Design the electronics bay on a rover's frame, five a year, for dry ground. Datum: centre of its underside; x left, y rear, z up. Outside faces: x ±84, y ±57. It carries a 1.3 kg solar deck at z 63, with 3 g blows.

- Rails: M3 at (±64, ±44).
- Standoffs, M3: boards (73 and -13, ±40), radio (-64 and -40, ±21).
- Battery box below: M3 at (±50.5, 6 and -38); socket 7.2 x 8.6 at (-38.8, -36).
- Corner pillars, 12 x 8 mm: M3 through the sides at y ±51, z 10 and 54; M2.5 through the ends at x ±76, z 40.
- Deck spars, 40 x 4 mm, cross both sides at y 8, under the deck.
- Plugs need both ends open over 124 mm, above z 12.
- Left side: service jack at y -28, z 38 to 49; panel plug at y -20, z 52 to 57.
- Right side: deck leads at y -32, z 46, lifting out with the deck.
- Floor: instrument lead at (-42, 38), 15 mm grommet.

A floor with four walls, all with holes, is a job for one laser-cut sheet. I use 2 mm 5052-H32, which folds at a 2 mm inside radius, and fold all four walls up from the floor. The corners stay open, because the pillars tie the walls there.

Each end wall is cut away over 124 mm from z 12 to the rim. The sill stiffens the floor's edge, and an 18 mm post is left at each side for the pillar's countersunk screw. The deck's 38 N in a blow goes down the pillars and the side walls.

The left window starts at z 36, under the jack, and steps up to z 46 further back. On the right a 15 mm slot is open at the top, so the deck's leads lift out with their plugs on. Both side walls are notched 4.5 mm deep for the spars.

Standoffs and battery nuts are clinched into 4.2 mm holes, so the fitter needs no spanner under the floor. The left wall also has a 3 mm hole.

The part in CadQuery (millimetres):

```python
"""Central housing. A folded tray for the board stack, with a service window on the left; the deck's leads lift out of a notch on the right."""

import cadquery as cq

SIDES = (1, -1)
CLEAR = {2: 2.4, 2.5: 2.9, 3: 3.4, 4: 4.5}
CSK_D = {2.5: 5.6, 3: 6.8}  # ISO 10642 heads
FRAME_X = 84
TOP_SCREW_X = 64
FLOOR_SCREW_Y = 44
SHEET, BEND_R = 2, 2
FOLD = SHEET + BEND_R
HOUSING_Y, HOUSING_H = 57, 63
WINDOW_Y, WINDOW_Z, WINDOW_STEP = (-41, 14), 36, (-3, 46)
WALL_HOLE, WALL_HOLE_D = (34, 44), 3
END_WINDOW_W, END_WINDOW_Z = 124, 12  # opens the board stack's sockets to the front and rear
PORT_D = 15
FLOOR_PORT = (-42, 38)
SIDE_PORT = (-32, 46)
PILLAR_W = 12
PILLAR_T = 8
PILLAR_SCREW_Z = (10, 54)
PILLAR_TIE_Z = 40
PILLAR_X, PILLAR_Y = FRAME_X - SHEET - PILLAR_W / 2, HOUSING_Y - SHEET - PILLAR_T / 2
CLINCH_D = 4.2
BAY_Y = -16
BAY_SCREW = (50.5, 22)
PACK_SOCKET, PACK_SOCKET_HOLE = (-38.8, -36), (7.2, 8.6)  # panel cut-out of a four-pole Micro-Fit 3.0 housing
DECK_Y = 8
SPAR_W = 40
SPAR_T = 4
BOARD_X = 30
BOARD_HOLES = (86, 80)
RADIO_X = -52
RADIO_HOLES = (24, 42)
ON = (True, True, False)


def holes(plane, origin, points, d, depth):
    """Drills for a set of points on a plane, running along its normal."""
    return cq.Workplane(plane, origin=origin).pushPoints(points).circle(d / 2).extrude(depth)


def channel(plane, reach, height, width):
    """A floor with a wall folded up at each end: reach and height are outside sizes in the plane's x and y."""
    return (
        cq.Workplane(plane)
        .moveTo(-reach, height)
        .lineTo(-reach, FOLD)
        .tangentArcPoint((FOLD, -FOLD))
        .lineTo(reach - FOLD, 0)
        .tangentArcPoint((FOLD, FOLD))
        .lineTo(reach, height)
        .lineTo(reach - SHEET, height)
        .lineTo(reach - SHEET, FOLD)
        .tangentArcPoint((-BEND_R, -BEND_R))
        .lineTo(FOLD - reach, SHEET)
        .tangentArcPoint((-BEND_R, BEND_R))
        .lineTo(SHEET - reach, height)
        .close()
        .extrude(width / 2, both=True)
    )


def grid(x, y):
    return [(i * x, j * y) for i in SIDES for j in SIDES]


STACK_POSTS = [(BOARD_X + x, y) for x, y in grid(BOARD_HOLES[0] / 2, BOARD_HOLES[1] / 2)]
RADIO_POSTS = [(RADIO_X + x, y) for x, y in grid(RADIO_HOLES[0] / 2, RADIO_HOLES[1] / 2)]
BAY_SCREWS = [(x, BAY_Y + y) for x, y in grid(*BAY_SCREW)]
EAR_Z = FOLD + 2
SPAR_NOTCH = (DECK_Y - SPAR_W / 2 - 0.5, DECK_Y + SPAR_W / 2 + 0.5, HOUSING_H - SPAR_T - 0.5)

# folded tray
part = channel("XZ", FRAME_X, HOUSING_H, 2 * (HOUSING_Y - FOLD)).union(
    channel("YZ", HOUSING_Y, HOUSING_H, 2 * (FRAME_X - FOLD))
)
for s in SIDES:
    part = part.union(
        cq.Workplane(origin=(s * (FRAME_X - SHEET / 2), 0, EAR_Z))
        .box(SHEET, 2 * HOUSING_Y, HOUSING_H - EAR_Z, centered=ON)
    )

# openings in the walls
part = part.cut(
    cq.Workplane(origin=(0, SPAR_NOTCH[0], SPAR_NOTCH[2]))
    .box(2 * FRAME_X, SPAR_NOTCH[1] - SPAR_NOTCH[0], HOUSING_H, centered=(True, False, False))
)
for rear, sill in (WINDOW_STEP[0], WINDOW_Z), (WINDOW_Y[1], WINDOW_STEP[1]):
    part = part.cut(
        cq.Workplane(origin=(FRAME_X - SHEET, WINDOW_Y[0], sill))
        .box(SHEET, rear - WINDOW_Y[0], HOUSING_H, centered=False)
    )
part = part.cut(holes("YZ", (FRAME_X - SHEET, 0, 0), [WALL_HOLE], WALL_HOLE_D, SHEET))
part = part.cut(
    cq.Workplane(origin=(0, 0, END_WINDOW_Z)).box(END_WINDOW_W, 2 * HOUSING_Y, HOUSING_H, centered=ON)
)
part = part.cut(
    cq.Workplane("YZ", origin=(-FRAME_X, SIDE_PORT[0], HOUSING_H))
    .slot2D(2 * (HOUSING_H - SIDE_PORT[1]) + PORT_D, PORT_D, 90)
    .extrude(SHEET)
)

# pillar screws
pillar_screws = [(e * PILLAR_Y, z) for e in SIDES for z in PILLAR_SCREW_Z]
part = part.cut(holes("YZ", (-FRAME_X, 0, 0), pillar_screws, CLEAR[3], 2 * FRAME_X))
for e in SIDES:
    end = cq.Plane(origin=(0, e * HOUSING_Y, PILLAR_TIE_Z), xDir=(1, 0, 0), normal=(0, e, 0))
    part = (
        part.copyWorkplane(cq.Workplane(end))
        .pushPoints([(s * PILLAR_X, 0) for s in SIDES])
        .cskHole(CLEAR[2.5], CSK_D[2.5], 90, depth=SHEET)
    )

# floor
part = part.cut(holes("XY", (0, 0, 0), [FLOOR_PORT], PORT_D, SHEET))
part = part.cut(holes("XY", (0, 0, 0), grid(TOP_SCREW_X, FLOOR_SCREW_Y), CLEAR[3], SHEET))
part = part.cut(holes("XY", (0, 0, 0), STACK_POSTS + RADIO_POSTS + BAY_SCREWS, CLINCH_D, SHEET))
part = part.cut(cq.Workplane(origin=(*PACK_SOCKET, 0)).box(*PACK_SOCKET_HOLE, SHEET, centered=ON))

result = part
```
